The gate of a small keychain clasp must snap shut when the thumb lets go. This part drives it, out of sight in the gate's hub.

Datum: pivot axis; x toward the keys, y toward the thumb.
- Pocket in the gate: 5.1 mm across, 2.1 mm deep, with 0.15 mm of free space above it, round a 3.4 mm sleeve.
- Gate channel: 1.5 mm wide, running 13° from −y toward +x when shut, ending 3.05 mm along from the axis. One end of this part pushes on its outer wall, 2.4 mm off the axis.
- Relief in the gate: 0.8 mm deep from the pocket's open face, letting the other end out toward −x through the gate's whole turn.
- Fixed seat in the hook: floor at y = 3.1, from x = −6.6 to −4.4, pushed toward +y.
- The gate turns 30°.
- The thumb works 7.4 mm from the axis and should feel at least 0.8 N at the start and at most 3 N when open.
- Damp and sweat; 200,000 a year.

At 7.4 mm, 0.8 to 3 N means 6 to 22 N mm. Music wire of 0.5 mm, coiled 3.2 turns at 4.3 mm mean diameter when fitted with the gate shut, gives about 0.24 N mm per degree. Wound 38° when shut and 68° when open, it delivers 9 and 16 N mm, or 1.2 and 2.2 N at the thumb.

Opening winds the coil tighter. Its bore falls from 3.8 to about 3.7 mm, still clear of the 3.4 mm sleeve. The close-wound coil is 2.1 mm high.

The short leg, 2.8 mm, lies along the gate's channel. The long one, 6.5 mm, reaches the seat in the hook. Both are straight, so a wire former makes the spring in one run; it is then stress relieved, zinc plated and baked. The program draws the spring as fitted with the gate shut. The former must make it 38° less wound, with about 3.1 turns at 4.4 mm mean diameter; made as drawn, it would not push on the shut gate at all.

Bending stress when open is 32 × 16.3 / (π × 0.5³) = 1,330 MPa, about 1,450 with curvature, against a wire strength near 2,400.

The part in FreeCAD (millimetres):

```python
"""Torsion spring as fitted with the gate shut, wound up 38° from its free shape."""

import FreeCAD as App
import Part
from FreeCAD import Vector
from math import acos, atan2, cos, degrees, hypot, radians, sin

TAPER = 13  # the short leg's slant from -y, with the gate shut
SLOT_W = 3.1
GROOVE_Y = 3.1
GATE_T = SLOT_W - 0.3
POCKET_FLOOR = 0.7
WIRE_D, COIL_D, COIL_PITCH, COILS = 0.5, 4.3, 0.51, 3  # music wire
SHORT_LEG, LONG_LEG = 2.8, 6.5
LEG_AT = degrees(acos((GROOVE_Y - WIRE_D / 2) / hypot(COIL_D / 2, LONG_LEG)) + atan2(COIL_D / 2, LONG_LEG))
COIL_WRAP = 360 * COILS + LEG_AT - TAPER
SPRING_Z = POCKET_FLOOR - GATE_T / 2 + WIRE_D / 2


def polar(r, angle):
    return Vector(r * cos(radians(angle)), r * sin(radians(angle)), 0)


def spring_path():
    """From the tip of the short leg, round the coil, to the tip of the long leg."""
    height = COIL_PITCH * COIL_WRAP / 360
    helix = Part.makeHelix(COIL_PITCH, height, COIL_D / 2)
    helix.Placement = App.Placement(Vector(0, 0, SPRING_Z), App.Rotation(Vector(0, 0, 1), TAPER))
    coil = helix.Edges[0]
    start, end = coil.valueAt(coil.FirstParameter), coil.valueAt(coil.LastParameter)
    return [
        Part.makeLine(start - polar(SHORT_LEG, TAPER + 90), start),
        coil,
        Part.makeLine(end, end + polar(LONG_LEG, LEG_AT + 90)),
    ]


legs_and_coil = spring_path()
path = Part.Wire(legs_and_coil)
tip = legs_and_coil[0].valueAt(legs_and_coil[0].FirstParameter)
profile = Part.Wire([Part.Circle(tip, polar(1, TAPER + 90), WIRE_D / 2).toShape()])
spring = path.makePipeShell([profile], True, False, 0)

result = spring
Part.show(result)
```
